Inside the robot's tower two posts, each 20 square, stand at x ±81. Their rear faces are tapped M5 at heights 385 and 505 above the floor, which is the datum. Please design what carries the controller board and the radio there.

The board is 120 × 90, with holes 110 × 80 apart, centred at x 0 and height 440. It goes between the posts and needs 8 mm of air behind it. The radio, 180 g and 84 × 56 × 24, goes on the rear with two M4 screws at x 0, heights 383 and 453. Its supply and network leads come from in front. The tower's walls leave x ±98. Loads are the units' weight and jolts of a few g; the air is filtered. Quantity: 60 a year.

A flat plate across the posts does the whole job, with the board on one face and the radio on the other. It measures 182 × 152, so its sides end flush with the posts, inside the room allowed.

The loads are small, and the threads set the thickness: 4 mm gives an M4 screw 5.7 turns, so the radio needs no nuts behind the board. 5052 sheet is light and needs no paint in filtered air.

Four 4.2 mm holes take clinched standoffs for the board. They sit at x ±55, outside the radio's case. Four 5.5 mm holes fit the posts. A slot of 70 × 18 at height 500, above the radio, lets its leads through. The laser cuts the outline; the holes are then drilled and tapped.

The model, in build123d:

```python
"""Electronics plate."""

import math
from dataclasses import dataclass
from build123d import *

ADD, CUT = Mode.ADD, Mode.SUBTRACT
UP = (0, 0, 1)
LEFT = (1, 0, 0)
BACK = (0, 1, 0)
AHEAD = (0, -1, 0)
BOTH = (1, -1)
PITCH = {3: 0.5, 4: 0.7, 5: 0.8, 6: 1, 8: 1.25, 10: 1.5, 12: 1.75}
CLEAR = {3: 3.4, 4: 4.5, 5: 5.5, 6: 6.6, 8: 9}
SINK = 2.24  # ISO 10642 head, in thread diameters


def facing(at, way):
    """A place whose z axis points along way."""
    z, x = Vector(way), Vector(BACK if abs(way[0]) > 0.9 else LEFT)
    return Plane(at, x_dir=z.cross(x).cross(z), z_dir=z).location


def grid(us, vs):
    return [(u, v) for u in us for v in vs]


def pair(u):
    return (u, -u)


def oblong(u0, u1, v0, v1, r=0):
    return [(u0, v0, r), (u1, v0, r), (u1, v1, r), (u0, v1, r)]


def legs(before, point, after):
    """The directions into and out of a corner."""
    a, p, b = (Vector(*q[:2]) for q in (before, point, after))
    return (p - a).normalized(), (b - p).normalized()


def corners(points):
    return zip([points[-1], *points[:-1]], points, [*points[1:], points[0]])


def outline(points):
    """A sketch through the corners (u, v) or (u, v, radius)."""
    runs = []
    for before, point, after in corners(points):
        p, r = Vector(*point[:2]), point[2] if len(point) > 2 else 0
        into, out = legs(before, point, after)
        half = math.radians(into.get_angle(out)) / 2
        bulge = (out - into).normalized() * (r / math.cos(half) - r) if r else Vector()
        runs.append((p - into * r * math.tan(half), p + bulge, p + out * r * math.tan(half), r))
    with BuildSketch() as sketch:
        with BuildLine():
            for _, (start, middle, end, r), following in corners(runs):
                if r:
                    ThreePointArc(start, middle, end)
                if (following[0] - end).length > 1e-6:
                    Line(end, following[0])
        make_face()
    return sketch.sketch


def slot(u, v, length, width, angle=0):
    with BuildSketch() as sketch:
        with Locations((u, v)):
            SlotOverall(length, width, rotation=angle)
    return sketch.sketch


def laid(shape, axis, at):
    """A sketch in (y, z), (x, z) or (x, y), set across that axis."""
    plane = {"x": Plane.YZ.offset(at), "y": Plane.XZ.offset(-at), "z": Plane.XY.offset(at)}[axis]
    return plane * (outline(shape) if isinstance(shape, list) else shape)


def pad(shape, axis, start, end, mode=ADD):
    extrude(laid(shape, axis, min(start, end)), abs(end - start), dir={"x": LEFT, "y": BACK, "z": UP}[axis], mode=mode)


def eased(profile):
    """A turned profile (r, z) or (r, z, chamfer), with the chamfers written out."""
    points = []
    for before, point, after in corners(profile):
        into, out = legs(before, point, after)
        steps = [into * -point[2], out * point[2]] if len(point) > 2 else [Vector()]
        points += [(round(point[0] + s.X, 4), round(point[1] + s.Y, 4)) for s in steps]
    return points


def turned(profile, mode=ADD):
    revolve(laid(eased(profile), "y", 0), Axis.Z, mode=mode)


@dataclass
class Holes:
    """Like holes, drilled along way from points on a face. kind: plain, tapped, blind (tapped), pin (blind and plain), sunk or reamed; mouth: a lead-in chamfer."""
    way: tuple
    points: list
    d: float
    depth: float
    kind: str = "plain"
    mouth: float = 0

    @property
    def drill(self):
        if self.kind in ("tapped", "blind"):
            return round(self.d - PITCH[self.d], 2)
        return CLEAR[self.d] if self.kind == "sunk" else self.d

    @property
    def drilled(self):
        return self.depth + 3 * PITCH[self.d] if self.kind == "blind" else self.depth

    def moved(self, place):
        return Holes(tuple((place * Pos(self.way)).position - place.position), [tuple((place * Pos(p)).position) for p in self.points], self.d, self.depth, self.kind, self.mouth)

    def seats(self, lift=0):
        """Places for screws whose heads bear so far above the face."""
        out = Vector(self.way) * -1
        return [facing(Vector(p) + out * lift, tuple(out)) for p in self.points]


def bore(*groups):
    for holes in groups:
        wall = [*[(holes.d / 2 + holes.mouth, 0)] * bool(holes.mouth), (holes.d / 2, -holes.mouth), (holes.d / 2, -holes.depth)]
        if holes.kind == "blind":
            wall += [(holes.drill / 2, -holes.depth), (holes.drill / 2, -holes.drilled)]
        if holes.kind == "sunk":
            head = SINK * holes.d / 2
            wall = [(head, 0), (holes.drill / 2, holes.drill / 2 - head), (holes.drill / 2, -holes.depth)]
        with BuildPart(mode=Mode.PRIVATE) as tool:
            turned([(0, 0), *wall, (0, wall[-1][1])])
        add([seat * tool.part for seat in holes.seats()], mode=CUT)


def along_y(way, y, spots, d, depth, kind="plain"):
    return Holes(way, [(x, y, z) for x, z in spots], d, depth, kind)


DECK_T = 3
DECK_UNDER = 147
DECK_TOP = DECK_UNDER + DECK_T
CASTER_Y = 340
ARCH_UNDER = 212
PLATE_T = 5
PLATE_TOP = DECK_TOP + PLATE_T
POST = 20
POST_X = 81
POST_FRONT = 35
POST_REAR = 170
POST_ROWS = (385, 505)
RACK_T, RACK_HALF, RACK_LOW, RACK_HIGH = 4, POST_X + POST / 2, 366, 518
SHELF_BACK, RACK_FRONT = POST_FRONT - POST / 2, POST_REAR + POST / 2
EAR = 13
ON_ARCH = [Pos(s * 60, CASTER_Y, ARCH_UNDER + DECK_T) * Rot(0, 0, 90) for s in BOTH]
UNITS = {  # case (width, length, height), the x of the holes in its ears, its places, its sockets and their pitch
    "Servo drive": ((36, 110, 86), [0], [Pos(s * 122, 36, PLATE_TOP) for s in BOTH], ("minus", "plus", "CAN in", "CAN out", "stop", "motor", "brake", "encoder"), 13),
    "Converter 24 V": ((54, 68, 32), [0], ON_ARCH[:1], ("in", "controller", "safety"), 20),
    "Converter 12 V": ((54, 68, 32), [0], [Pos(-108, -84, PLATE_TOP)], ("in", "out"), 20),
    "Contactor": ((42, 50, 56), [0], [Pos(120, 200, PLATE_TOP)], ("in", "left", "right", "coil"), 12),
    "Safety relay": ((24, 80, 76), [0], [Pos(-120, 200, PLATE_TOP)], ("edge", "right", "controller", "left", "contactor", "supply", "reset", "stop"), 9.5),
    "Computer": ((130, 126, 50), pair(50), [facing((0, SHELF_BACK - RACK_T, 452), AHEAD)], ("supply", "speaker", "right", "CAN", "left", "Ethernet"), 18),
    "Ethernet switch": ((90, 66, 28), [0], [facing((0, SHELF_BACK, 440), BACK)], ("supply", "lidar", "thermal", "zoom", "dome", "service", "spare", "radio", "computer"), 17),
    "Fuse box": ((30, 66, 24), [0], [facing((0, SHELF_BACK, 512), BACK) * Rot(0, 0, -90)], ("in", "computer", "switch", "radio", "lidar", "dome"), 10.5),
    "Radio": ((84, 56, 24), [0], [facing((0, RACK_FRONT + RACK_T, 418), BACK)], ("right", "supply", "Ethernet", "left"), 14),
    "Gas module": ((66, 84, 48), [0], ON_ARCH[1:], ("left in", "left out", "bus", "right in", "right out"), 12),
}
BOARDS = {"Power board": (150, 84), "Controller board": (120, 90), "Head board": (56, 94)}
STANDOFF_D = 4.2
STANDOFF_H = 12
CONTROLLER_AT = facing((0, RACK_FRONT + RACK_T - STANDOFF_H, 440), AHEAD)


def board_spots(name):
    width, length = BOARDS[name]
    return grid(pair(width / 2 - 5), pair(length / 2 - 5))


def ear_spots(name):
    size, xs = UNITS[name][:2]
    return grid(xs, pair(size[1] / 2 + EAR / 2 + 0.5))


def holes_under(places, spots, d, depth, kind, drop=0):
    """Holes in the plate that something stands on."""
    points = [tuple((place * Pos(x, y, -drop)).position) for place in places for x, y in spots]
    return Holes(tuple(round(v) for v in Plane(places[0]).z_dir * -1), points, d, depth, kind)


def unit_taps(name, depth):
    return holes_under(UNITS[name][2], ear_spots(name), 4, depth, "tapped")


RACK_HOLES = along_y(AHEAD, RACK_FRONT + RACK_T, grid(pair(POST_X), POST_ROWS), CLEAR[5], RACK_T)
RACK_STANDOFFS = holes_under([CONTROLLER_AT], board_spots("Controller board"), STANDOFF_D, RACK_T, "plain", STANDOFF_H - RACK_T)
RACK_DRILLED = [RACK_STANDOFFS, unit_taps("Radio", RACK_T)]

with BuildPart() as plate:
    pad(oblong(-RACK_HALF, RACK_HALF, RACK_LOW, RACK_HIGH, 6), "y", RACK_FRONT, RACK_FRONT + RACK_T)
    pad(slot(0, 500, 70, 18), "y", RACK_FRONT, RACK_FRONT + RACK_T, CUT)
    bore(RACK_HOLES, *RACK_DRILLED)

result = plate.part
```
